- Rail that keeps a circling blade upright and on its two crank pins, in a toy's walking drive.
- Datum: the robot's vertical axis and the top of the deck. Distances run outward from the axis.
- Blade: outer face at 9.1 mm. It circles at 3 mm radius in its own plane and needs 0.1 mm of running play. Its load presses it outward at the lower end with about 5 N.
- Deck: 1.55 mm thick, its opening ending at 11.7. A 1.9 mm pilot, 4.6 deep and open below, lies at 14.6 on the centre line, for a 2.3 x 6 screw.
- Room: a gear cover hangs 6.4 above the deck. More than 5.3 below the deck top, a ring of 13.6 mm inner radius circles with the blade.
- It must go in from above, after the blade is on its pins and before the gear cover is on. The motor's wall is already there: it reaches out to 9.9 mm, and its lower edge is 9.9 above the deck.
- Greased. 30,000 a year.

Because the blade has to be on its pins first, the rail cannot be part of the deck. I make it a small ABS moulding, 8 mm wide, with one screw.

The rail is an upright wall 1.4 mm thick with its face at 9.2 mm. It runs from 6.1 mm below the deck top to 5.4 above. The low end matters most: the further down it meets the blade, the longer the lever that resists tipping. It stays inside the circling ring, and its top passes 1 mm under the gear cover. To pass the motor's wall, the rail comes down 0.8 mm further out than its seat, moves in under the wall when its foot is 4.2 above the deck, and then drops home.

The screw should not take the push alone. Behind the rail the section thickens to 11.65 mm and backs onto the edge of the deck, which takes the outward force. The foot lies on the deck and the screw only stops it from lifting. Below the deck a slope carries the thick part into the thin wall.

The part in build123d (millimetres):

```python
"""Follower guide. The blade's outer rail. It bears on the edge of the deck, and goes in once the blade is on its pins.

The robot's vertical axis is at x = y = 0, outward is -x, and the top of the deck is at z = 56.1."""

import math
from build123d import *

ARC = "arc"  # marks the middle point of an arc in an outline
DRAFT, LEAST_DRAFT = 1.0, 0.6  # degrees
WALL = 1.4
PLAY = 0.2  # of a running fit between moulded pieces
CLEAR = 2.5
FOLLOWER_OUT = 9.1
RAIL_OUT = FOLLOWER_OUT + PLAY / 2
APRON_Z = 50
APRON_HALF = 4
DECK_EDGE, GUIDE_SCREW = -11.7, (-14.6, 0)  # the edge of the deck's opening, and the rail's screw
CRANK_Z = 59.5
DECK_Z = 54.55
DECK_TOP = 56.1
XY = Plane.XY
XZ = Plane((0, 0, 0), (1, 0, 0), (0, -1, 0))  # sketches in x and z; its levels are -y


def filled(edges):
    face = Face(Wire(edges))
    return face if face.normal_at().Z > 0 else -face


def outline(points):
    """A sketch through corners (u, v), rounded corners (u, v, radius) and middles of arcs (u, v, ARC)."""
    spots, path = [Vector(p[0], p[1]) for p in points], []
    for i, point in enumerate(points):
        kind = point[2] if len(point) > 2 else 0
        if kind in (0, ARC):
            path.append((spots[i], kind == ARC))
            continue
        back, on = (spots[i - 1] - spots[i]).normalized(), (spots[(i + 1) % len(spots)] - spots[i]).normalized()
        half = math.radians(back.get_angle(on)) / 2
        reach, rise = kind / math.tan(half), kind / math.sin(half) - kind
        path += [(spots[i] + back * reach, False), (spots[i] + (back + on).normalized() * rise, True), (spots[i] + on * reach, False)]
    edges = []
    for i, (spot, middle) in enumerate(path):
        after, bent = path[(i + 1) % len(path)]
        if middle:
            edges.append(Edge.make_three_point_arc(path[i - 1][0], spot, after))
        elif not bent and (after - spot).length > 1e-6:
            edges.append(Edge.make_line(spot, after))
    return filled(edges)


def disc(d, at=(0, 0)):
    return Face(Wire.make_circle(d / 2, Plane((at[0], at[1], 0))))


def drafted(sketch, start, end, plane=XY, draft=DRAFT):
    """The sketch extruded from one level of the plane to another, narrowing by its draft."""
    way = plane.z_dir * math.copysign(1, end - start)
    solid = Solid.extrude(plane.offset(start) * sketch.faces()[0], way * abs(end - start))
    walls = [f for f in solid.faces() if abs(f.normal_at().dot(way)) < 1e-6]
    return solid.draft(walls, Plane(plane.offset(start).origin, z_dir=way), draft) if draft else solid


def parted(sketch, low, parting, high, plane=XY, draft=DRAFT):
    """The sketch extruded both ways from a mould's parting level."""
    return drafted(sketch, parting, low, plane, draft).fuse(drafted(sketch, parting, high, plane, draft))


def holes(d, places, mouth, floor, plane=XY, draft=0):
    add([drafted(disc(d, at), mouth, floor, plane, draft) for at in places], mode=Mode.SUBTRACT)


back, foot, top = DECK_EDGE + 0.05, DECK_TOP + WALL, CRANK_Z + 2
side = [(-RAIL_OUT, APRON_Z), (-RAIL_OUT, top), (-RAIL_OUT - WALL, top), (back, foot), (GUIDE_SCREW[0] - 3, foot), (GUIDE_SCREW[0] - 3, DECK_TOP),
        (back, DECK_TOP), (back, DECK_Z), (-RAIL_OUT - 1.5, APRON_Z + 2.3), (-RAIL_OUT - WALL, APRON_Z)]
with BuildPart() as guide:
    add(parted(outline(side), -APRON_HALF, 0, APRON_HALF, XZ, LEAST_DRAFT))
    holes(CLEAR, [GUIDE_SCREW], foot, DECK_TOP)

result = guide.part
```
